A floor robot has a springy hoop round its front. Each end of the hoop swings on an upright post just inside the robot's side skirt and presses a switch. Design what holds post and switch; we need 600 a year, half for each side.

Measure from the skirt's inner face, front edge and lower edge. The skirt is flat steel, at least 101 mm high here.
- Post: 20 mm thick, 93.9 mm long, its middle 50.5 mm up. Its axis is 36.6 mm inward and 5 mm ahead of the front edge. A 12 mm bush at each end turns in your part.
- Switch: stands low down, held from below by two M4 screws 25.4 mm apart, 44.2 mm inward and centred 90 mm behind the front edge. It must be adjustable by 3 mm inward and outward.
- Stop for the hoop's end: a 12 mm square bar, welded upright 35.6 mm inward and 50 mm behind the edge.

Allow 300 N on the post in any level direction.

The post needs support at both ends and the skirt offers one flat face, so the bracket is a channel: its web lies on the skirt and its two flanges carry the post. I cut it from 3 mm S235 and fold it twice.

The channel is 101 mm high outside and 94.9 mm inside, which leaves the post 0.5 mm at each end. The flanges run 27 mm past the web's front edge as rounded ears of 22 mm radius, because the pivot lies ahead of the skirt. The holes are 12.3 mm for the 12 mm bushes. At 300 N each ear sees 150 / (12 × 3) = 4 MPa, so strength doesn't set the thickness.

The switch screws sit in slots with 6 mm of travel. Both flanges have them, so one piece serves both sides when turned over. The web is 180 mm long, and its edges give the weld to the skirt.

The model, in CadQuery:

```python
"""Bumper bracket. A channel inside the skirt; it is the same on both sides, turned over.

The skirt's inner face is at x = 0, and inward is toward -x. Its front edge is at y = -650, with the front toward -y.
z = 0 is the channel's mid-height, 50.5 above the skirt's lower edge."""

import cadquery as cq

T3 = 3.04
T5 = 4.76
T6 = 6.35
BEND_R = {T3: 3.2, T5: 5, T6: 8}
CLEAR = {3: 3.4, 4: 4.5, 5: 5.5, 6: 6.6, 8: 9, 10: 11, 12: 13.5, 16: 17}
HALF = 345
SKIRT_Z = 36
INSIDE = HALF - T5
SKIRT_Y = -650
LEDGE_Z = 137
BUMPER_R = 325
BUMPER_T = 5
PIVOT_POST_D, BUMPER_PIVOT_Y, BRACKET_END, EAR_R = 20, -655, -470, 22
PADDLE_X = BUMPER_R - BUMPER_T - T6
BUMPER_PIVOT_X = PADDLE_X - PIVOT_POST_D / 2
BUMPER_SWITCH, SWITCH_HOLES, SWITCH_SETTING = (296, -560), (12.7, -12.7), 6

half, ear = (LEDGE_Z - SKIRT_Z) / 2, BUMPER_PIVOT_X - INSIDE

# the inside of the channel, open toward -x and at both ends
inner = (
    cq.Workplane("XY")
    .box(EAR_R - ear, 2 * (BRACKET_END - SKIRT_Y), 2 * (half - T3))
    .translate(((ear - EAR_R) / 2 - T3, (SKIRT_Y + BRACKET_END) / 2, 0))
    .edges("|Y and >X")
    .fillet(BEND_R[T3])
)

result = (
    cq.Workplane("XY")
    .moveTo(0, BRACKET_END)
    .lineTo(0, SKIRT_Y)
    .lineTo(ear + EAR_R, SKIRT_Y)
    .lineTo(ear + EAR_R, BUMPER_PIVOT_Y)
    .threePointArc((ear, BUMPER_PIVOT_Y - EAR_R), (ear - EAR_R, BUMPER_PIVOT_Y))
    .lineTo(ear - EAR_R, BRACKET_END)
    .close()
    .pushPoints([(ear, BUMPER_PIVOT_Y)])
    .circle(12.3 / 2)
    .pushPoints([(BUMPER_SWITCH[0] - INSIDE, BUMPER_SWITCH[1] + y) for y in SWITCH_HOLES])  # the switch is set in slots
    .slot2D(SWITCH_SETTING + CLEAR[4], CLEAR[4])
    .extrude(half, both=True)
    .edges("|Y and >X")
    .fillet(BEND_R[T3] + T3)
    .cut(inner)
)
```
